Two air lines run along the underside of a swinging steel arm inside a plastic tube. This piece hangs the tube from the arm, one near each end.

Requirements:
- Eighty a year, two to each arm, 343 mm apart.
- The arm's underside is 50 mm wide and flat over the middle 35 mm, with one M5 thread through its 5 mm wall at each place.
- The tube is 18 mm outside. Its axis lies 21 mm below the arm's face, straight under the thread, and runs along the arm. It will be glued in.
- The screw is an M5 x 10 cap screw, head 8.5 mm across and 5 high. A key must reach it with the tube in place; the tube has holes for that.
- The load is the lines' weight and an occasional tug by hand. Indoors, some oil mist.

The load is small and 80 a year pay for no mould, so the clip is printed in ABS. It stands on the printer with its bore upright, which makes the bore round and needs no support inside it.

It is a block 24 wide, 33 high and 30 long. The bore is 18.3 mm, 0.3 over the tube to leave room for glue, with a small lead-in at each end. About 2.9 mm of wall remains beside and below it.

The screw goes up through the middle. A 10 mm hole from below stops 5 mm short of the arm's face, so the screw clamps 5 mm of plastic and uses all 5 mm of the steel thread. Its head ends 10 mm below the face, nearly 2 mm above the bore, so the tube slides past it.

The lower corners are rounded by 8 mm, where sleeves may brush.

The model, in CadQuery:

```python
"""Guide clip."""

import cadquery as cq

CLEAR = {3: 3.4, 4: 4.5, 5: 5.5, 6: 6.6, 8: 9, 10: 11, 12: 13.5, 16: 17.5}
LEAD = 0.5
GUIDE_D, GUIDE_DROP, CLIP_L, CLIP_W, CLIP_H = 18, 21, 30, 24, 33

piece = (
    cq.Workplane("XY", origin=(0, 0, -CLIP_H))
    .box(CLIP_L, CLIP_W, CLIP_H, centered=(True, True, False))
    .faces("<X")
    .workplane(origin=(0, 0, -GUIDE_DROP))
    .hole(GUIDE_D + 0.3)
    .faces("|X")
    .edges("%CIRCLE")
    .chamfer(LEAD)
    .edges("|X and <Z")
    .fillet(8)
    .faces("<Z")
    .workplane(origin=(0, 0, 0))
    .cboreHole(CLEAR[5], 10, CLIP_H - 5)
)

result = piece
```
